A spray drone's arm folds at a hinge, and this part, worked by a gloved hand, locks it straight and carries the bending across it: 138 N m at full thrust. Along the arm from the fixed flange's face, it meets an O-ring of 46 x 2.5 mm in the first 6 mm, a square thread 50 x 4 (core 47.7) up to 19 mm, and a 47.5 mm round up to 42 mm. The arm's collar, also 47.5 mm, runs from 48 to 60 mm and ends in a 45 degree cone down to a 44 mm round. Unlocked, the part must clear everything short of 48 mm, yet its far end may go no further than 124 mm, where rivet heads keep it on the arm. Dust and spray get everywhere; 1,800 a year.

To act as a splint, the sleeve must fit closely on both halves of the hinge. Its 47.6 mm bore leaves 0.1 mm on the root's round and on the arm's collar. A 45 degree cone inside the far end pulls the collar home as the thread tightens.

I turn it from thick 6061-T6 tube, with bore and thread in one chucking so that they run true to each other. Hard anodising follows.

It is 67.5 mm long. Slid back 56 mm to the rivets, it starts at 56.5 mm and leaves the hinge free.

Twelve flutes, 1.2 mm deep, give a glove some grip on the 57 mm outside. The thinnest loaded wall is at the thread's run-out, 1.9 mm under a flute. Taking that all round, the modulus is about 4,000 mm³, and 138 N m gives 35 MPa. The mouth, bored to 50.4 mm, squeezes the O-ring.

The model, in FreeCAD:

```python
"""Lock sleeve. Screws onto the root; its inner cone draws the arm's collar home."""

import FreeCAD as App
import Part
from FreeCAD import Vector

lock_pitch = 4
lock_groove = 2.2
lock_start, lock_turns, lock_play = 1, 5, 0.02
pilot_d = 47.5
collar_end = 60
sleeve_d, sleeve_start, sleeve_end, sleeve_taper, sleeve_nose_d = 57, 0.5, 68, 52, 50
sleeve_bore, sleeve_lip, sleeve_mouth, sleeve_relief = 47.6, 44.4, 50.4, (50.8, 6)
nut_bore, nut_d, nut_thread = 48, 50.3, (6.5, 19)
flutes, flute_d, flute_depth, flute_l = 12, 10, 1.2, 46


def turned(points):
    """Revolves a profile of (radius, length) about the x axis."""
    corners = [Vector(length, radius, 0) for radius, length in points]
    face = Part.Face(Part.makePolygon(corners + corners[:1]))
    return face.revolve(Vector(0, 0, 0), Vector(1, 0, 0), 360)


def square_thread(piece, inner_d, outer_d, start, turns):
    """Cuts a right-hand groove about the x axis; on +y it begins at x = start."""
    profile = Part.makePolygon([
        Vector(inner_d / 2, 0, 0),
        Vector(outer_d / 2, 0, 0),
        Vector(outer_d / 2, 0, lock_groove),
        Vector(inner_d / 2, 0, lock_groove),
        Vector(inner_d / 2, 0, 0),
    ])
    helix = Part.Wire(Part.makeHelix(lock_pitch, lock_pitch, outer_d / 2).Edges)
    turn = helix.makePipeShell([profile], True, True)
    rotation = App.Rotation(Vector(1, 1, 1), 120)  # x to y, y to z, z to x
    for k in range(turns):
        place = App.Placement(Vector(start + k * lock_pitch, 0, 0), rotation)
        piece = piece.cut(turn.transformed(place.toMatrix()))
    return piece


seat_start = collar_end - (sleeve_bore - pilot_d) / 2
sleeve_outside = [(sleeve_d / 2 - 0.5, sleeve_start), (sleeve_d / 2, sleeve_start + 0.5), (sleeve_d / 2, sleeve_taper), (sleeve_nose_d / 2, sleeve_end)]
nut_crest = (nut_thread[0] + (sleeve_mouth - nut_bore) / 2, nut_thread[1] - (sleeve_relief[0] - nut_bore) / 2)  # both ends are chamfered to below the thread's root
sleeve_inside = [(sleeve_mouth / 2 + 0.5, sleeve_start), (sleeve_mouth / 2, sleeve_start + 1), (sleeve_mouth / 2, nut_thread[0]), (nut_bore / 2, nut_crest[0]),
                 (nut_bore / 2, nut_crest[1]), (sleeve_relief[0] / 2, nut_thread[1]), (sleeve_relief[0] / 2, nut_thread[1] + sleeve_relief[1]),
                 (sleeve_bore / 2, nut_thread[1] + sleeve_relief[1]), (sleeve_bore / 2, seat_start), (sleeve_lip / 2, seat_start + (sleeve_bore - sleeve_lip) / 2), (sleeve_lip / 2, sleeve_end)]
nut_start = lock_start + lock_groove - lock_play

sleeve = turned(sleeve_outside + sleeve_inside[::-1])
sleeve = square_thread(sleeve, nut_bore - 1, nut_d, nut_start, lock_turns - 1)

flute = Part.makeCylinder(flute_d / 2, flute_l, Vector(sleeve_start, 0, sleeve_d / 2 + flute_d / 2 - flute_depth), Vector(1, 0, 0))
for k in range(flutes):
    sleeve = sleeve.cut(flute.rotated(Vector(0, 0, 0), Vector(1, 0, 0), k * 360 / flutes))

result = sleeve
Part.show(result)
```
